A gas-charged cylinder helps to hold up a robot's arm. Each of its two ends swings on a pin that stands out from an iron casting, held at one end only. Design that pin; one design serves both places, so 2,000 a year.

Zero is the casting's machined face, at least 75 mm across. It has a bore of 32 mm, 25 deep, with a chamfer of 0.8 at its mouth and an M16 thread going on behind it. The bearing is a sealed roller bearing of 30 bore, 55 outside and 34 wide, and it must sit from 8 to 42. The cylinder's eye around it is 100 across and begins at 5. Between there and the bearing the eye has a lip with an opening of 50.

The cylinder pulls square to the pin with up to 38 kN, always with some load on, while the eye rocks. Water and dust get there.

The load acts 25 mm out from the face, so this is a short cantilever: 38 kN x 25 mm = 950 N m. I use 42CrMo4, turned and hardened, then ground where it fits.

A pilot of 31.98, 24 long, sits in the casting. A long M16 screw through the pin's 17.5 bore reaches the thread behind and pulls a collar of 60 mm hard against the face, so the casting takes the moment over a wide ring. If the pilot's section had to carry it all, the stress would be 950,000 / 2,930 = 324 MPa, which this steel bears.

The eye shapes the rest. It starts at 5, so the collar is only 4 thick. From 4 to 8 a step of 38 passes through the 50 opening and gives the bearing's inner ring a shoulder. The journal is 29.98 and 34 long, level with the ring, so that a washer under the screw's head keeps the bearing on. Phosphate protects the surface.

The inner corners at 0, 4 and 8 aren't left sharp. On a plain journal the bending stress at 8 would be 38 kN x 17 mm / 2,340 mm³ = 276 MPa; a sharp corner can treble that, and as the load swings with the rocking eye, a crack can start there. The corner at 0 has a smooth radius of 0.6, which the chamfer of the bore clears, and the one at 4 a radius of 1, which touches nothing. At 8 a plain radius could hold the bearing's ring off its shoulder, as the ring's own chamfer may be only 0.3. That corner gets an undercut DIN 509 F 0.6 x 0.3, whose radius of 0.6 lies below the ground surfaces. It leaves the pin 29.38 across, and the bending stress there is 38 kN x 17 mm / 2,180 mm³ = 296 MPa.

CAD program (CadQuery, mm):

```python
"""Pivot pin."""

import cadquery as cq

SLIP = 0.04
CLEAR = {3: 3.4, 4: 4.5, 5: 5.5, 6: 6.6, 8: 9, 10: 11, 12: 13.5, 16: 17.5, 24: 25}
EYE_BEARING = (30, 55, 34)

start, foot, collar, shoulder = -24, 0, 4, 8
end = shoulder + EYE_BEARING[2]
pilot, flange, step, journal = 32 - SLIP / 2, 60, 38, EYE_BEARING[0] - SLIP / 2
bore = CLEAR[16]
edge = 0.5


def turn(profile):
    """Revolves a closed profile of (diameter, z) points about the Z axis."""
    return (
        cq.Workplane("XZ")
        .polyline([(d / 2, z) for d, z in profile])
        .close()
        .revolve(360, (0, 0, 0), (0, 1, 0))
    )


def root_radius(body, d, z, radius):
    """Rounds the inner corner that lies on the diameter d at z."""
    return (
        body.edges("%CIRCLE")
        .filter(lambda e: abs(e.radius() - d / 2) < 1e-3 and abs(e.Center().z - z) < 1e-3)
        .fillet(radius)
    )


def undercut(body, d, z):
    """An undercut DIN 509 F 0.6 x 0.3, between a ground journal of diameter d and the shoulder at z where it begins."""
    root = d - 0.6
    body = body.cut(turn([(root, z - 0.3), (root + 8.4, z + 0.3), (root + 1.2, z + 3.6), (root, z + 1.4)]))
    return root_radius(body, root, z - 0.3, 0.6)


pin = turn([
    (pilot - 2 * edge, start),
    (pilot, start + edge),
    (pilot, foot),
    (flange - 2 * edge, foot),
    (flange, foot + edge),
    (flange, collar - edge),
    (flange - 2 * edge, collar),
    (step, collar),
    (step, shoulder - edge),
    (step - 2 * edge, shoulder),
    (journal, shoulder),
    (journal, end - edge),
    (journal - 2 * edge, end),
    (bore + 2 * edge, end),
    (bore, end - edge),
    (bore, start + edge),
    (bore + 2 * edge, start),
])
pin = root_radius(pin, pilot, foot, 0.6)  # the chamfer of the casting's bore clears it
pin = root_radius(pin, step, collar, 1)
pin = undercut(pin, journal, shoulder)  # the bearing's ring still meets its shoulder

result = pin
```
